With this screw a fitter shuts off one supply of a shower valve from the front, using a 5.5 mm blade. It pushes the plastic stem of a non-return valve until that is shut. Over-tightening must not load the stem.

Heights are from the seat of the brass cover that holds the screw, outward positive:
- stem, Ø6: end at −18 shut, at −15 fully open, when the screw must be clear of it;
- cover: bore Ø7 from −18.7 to −10, widening to Ø8 at −9; a floor there; Ø9 above it; thread M10 × 1 from −7.5 to +3;
- snap ring of 0.8 mm wire, inner Ø9.2, centred at +4.1, which must keep the screw in;
- seal: O-ring 4.5 × 1.5 in the Ø7 bore.

At 10 bar the stem pushes back with up to 314 N. Water reaches 60 °C. We need 6,000 a year.

The screw is turned from CW617N bar, 18.6 mm long, and its slot, 1.2 wide and 2 deep, is sawn. Backed out against the snap ring, its tip stands at −14.5, which is 0.5 mm clear of the open stem. Shutting takes 3.5 mm, or 3.5 turns.

The shoulder lies 9 mm above the tip. It therefore lands on the cover's floor as the tip reaches −18, and any further torque goes into brass.

The front shaft is Ø6.9, chamfered to Ø6 at the tip so that it enters the bore easily. The O-ring's groove, Ø4.6 and centred 3 mm from the tip, stays inside the Ø7 bore at both ends of travel. It is the weakest section: 314 N on 16.6 mm² is 19 MPa. The 5.5 mm thread sits at the outer end, on the dry side of the ring, where scale can't seize it. Its chamfered top meets the snap ring.

The part in CadQuery (millimetres):

```python
"""Isolating screw.

Drawn with its tip at z = 0 and z outward. The cover's seat, from which the brief measures, is at z = 14.5 when the screw is backed out.
CHECK_Z, CAP_Z and ISOLATOR_Z are heights from the back of the valve's body.
"""

import cadquery as cq

CHECK_L = 18
CHECK_Z = 27
CAP_Z = 64
CORD, GROOVE_W, THIN_CORD, THIN_GROOVE_W, SQUEEZE = 2, 2.65, 1.5, 2, 0.2
SLIP = 0.1
POPPET_STEM = 6
POPPET_TOP = CHECK_L + 1
CAP_AF = 17
CAP_BORE = 7
CAP_FLOOR = -9
SNAP_WIRE = 0.8
SNAP_TOP = 4.5
ISOLATOR_THREAD = 10
ISOLATOR_THREAD_L = 5.5
THREAD_CHAMFER = 0.6
ISOLATOR_D, ISOLATOR_RING_Z, ISOLATOR_NECK_D, ISOLATOR_TRAVEL, SLOT_W, SLOT_L = CAP_BORE - SLIP, 3, 8.8, 3.5, 1.2, 2
ISOLATOR_Z = CHECK_Z + POPPET_TOP + ISOLATOR_TRAVEL
ISOLATOR_STOP = CAP_Z + CAP_FLOOR + ISOLATOR_TRAVEL - ISOLATOR_Z  # this shoulder lands on the cover's floor as the tip seats the poppet
ISOLATOR_L = CAP_Z + SNAP_TOP - SNAP_WIRE / 2 - ISOLATOR_Z


def disc(d, z0, z1):
    """A cylinder between two levels."""
    return cq.Workplane("XY", origin=(0, 0, z0)).circle(d / 2).extrude(z1 - z0)


def squeezed(cord):
    """What a fitted O-ring takes of a diameter."""
    return 2 * cord * (1 - SQUEEZE)


def ring_groove(bore, z, cord):
    """The groove for an O-ring that seals in the given bore."""
    width = GROOVE_W if cord == CORD else THIN_GROOVE_W
    return (
        cq.Workplane("XY", origin=(0, 0, z - width / 2))
        .circle(bore / 2)
        .circle((bore - squeezed(cord)) / 2)
        .extrude(width)
    )


thread = disc(ISOLATOR_THREAD, ISOLATOR_L - ISOLATOR_THREAD_L, ISOLATOR_L).edges("%CIRCLE").chamfer(THREAD_CHAMFER)
neck = disc(ISOLATOR_NECK_D, ISOLATOR_STOP, ISOLATOR_L - ISOLATOR_THREAD_L)
stem = disc(ISOLATOR_D, 0, ISOLATOR_STOP).faces("<Z").edges().chamfer((ISOLATOR_D - POPPET_STEM) / 2)
slot = cq.Workplane("XY", origin=(0, 0, ISOLATOR_L - SLOT_L)).box(CAP_AF, SLOT_W, SLOT_L, centered=(True, True, False))

result = (
    thread.union(neck)
    .union(stem)
    .cut(ring_groove(CAP_BORE, ISOLATOR_RING_Z, THIN_CORD))
    .cut(slot)
)
```
